- The outlet of a small robot's water nozzle: it makes the jet that puts out a candle.
- Datum: the cap's base, on the jet's axis.
- Mates with an elbow's spigot, 10 mm across and 5 mm long, with a 5 mm bore; the elbow's shoulder is 13 mm across. Glued, and pushed on with wet or gluey fingers.
- Supply: a pump that gives 100 l/h with a free outlet, up to 0.1 bar. The jet should leave at about 3.4 m/s.
- A fill has 155 ml to spray and must last 20 s or more.
- Room: 25 mm across, 20 mm long.
- Number: 200 a year.

Spraying time and jet speed settle the hole. Left open at 5 mm, the pump's 28 ml/s would leave at only 1.4 m/s and empty the supply in 6 s. A 1.5 mm hole passes 1.77 mm² x 3.4 m/s = 6 ml/s, which lasts 26 s. The hole is 2 mm long, and a funnel leads from the 5 mm bore down to it. So fine a hole can clog and will need a pin now and then.

The cap is printed in resin, standing on its base: watertight, and no mould for 200 a year. Its socket is 10.2 mm across, 0.2 over the spigot for glue, and 5.5 deep, so the base meets the shoulder before the spigot bottoms.

Outside it tapers from 17 to 12.5 mm over 13.5 mm. Fourteen shallow flutes round the base give gluey fingers a grip, and leave more than 2 mm of wall round the socket.

The part in CadQuery (millimetres):

```python
"""Nozzle cap."""

import math
import cadquery as cq

LEAD_IN = 0.5
ELBOW_BORE = 5
SPIGOT_D = 10
SPIGOT_L = 5
GLUE_PLAY = 0.2
CAP_D = (17, 12.5)
CAP_L = 13.5
CAP_FLUTES = 14
FLUTE_D = 2
FLUTE_L = 8
JET_D = 1.5
JET_L = 2

base, tip, socket = CAP_D[0] / 2, CAP_D[1] / 2, (SPIGOT_D + GLUE_PLAY) / 2
lean = math.degrees(math.atan((base - tip) / CAP_L))
cap = (
    cq.Workplane("XZ")
    .polyline([
        (socket + LEAD_IN, 0), (base, 0), (tip, CAP_L), (JET_D / 2, CAP_L), (JET_D / 2, CAP_L - JET_L), (ELBOW_BORE / 2, SPIGOT_L + LEAD_IN),
        (socket, SPIGOT_L + LEAD_IN), (socket, LEAD_IN),
    ])
    .close()
    .revolve(360, (0, 0, 0), (0, 1, 0))
    .faces(">Z")
    .edges(cq.selectors.RadiusNthSelector(-1))
    .fillet(1)
)

flute = (
    cq.Workplane("XY")
    .cylinder(2 * FLUTE_L, FLUTE_D / 2)
    .rotate((0, 0, 0), (0, 1, 0), -lean * 0.7)
)
flutes = (
    cq.Workplane("XY")
    .polarArray(base + FLUTE_D / 5, 0, 360, CAP_FLUTES)
    .eachpoint(lambda loc: flute.val().moved(loc))
)

result = cap.cut(flutes)
```
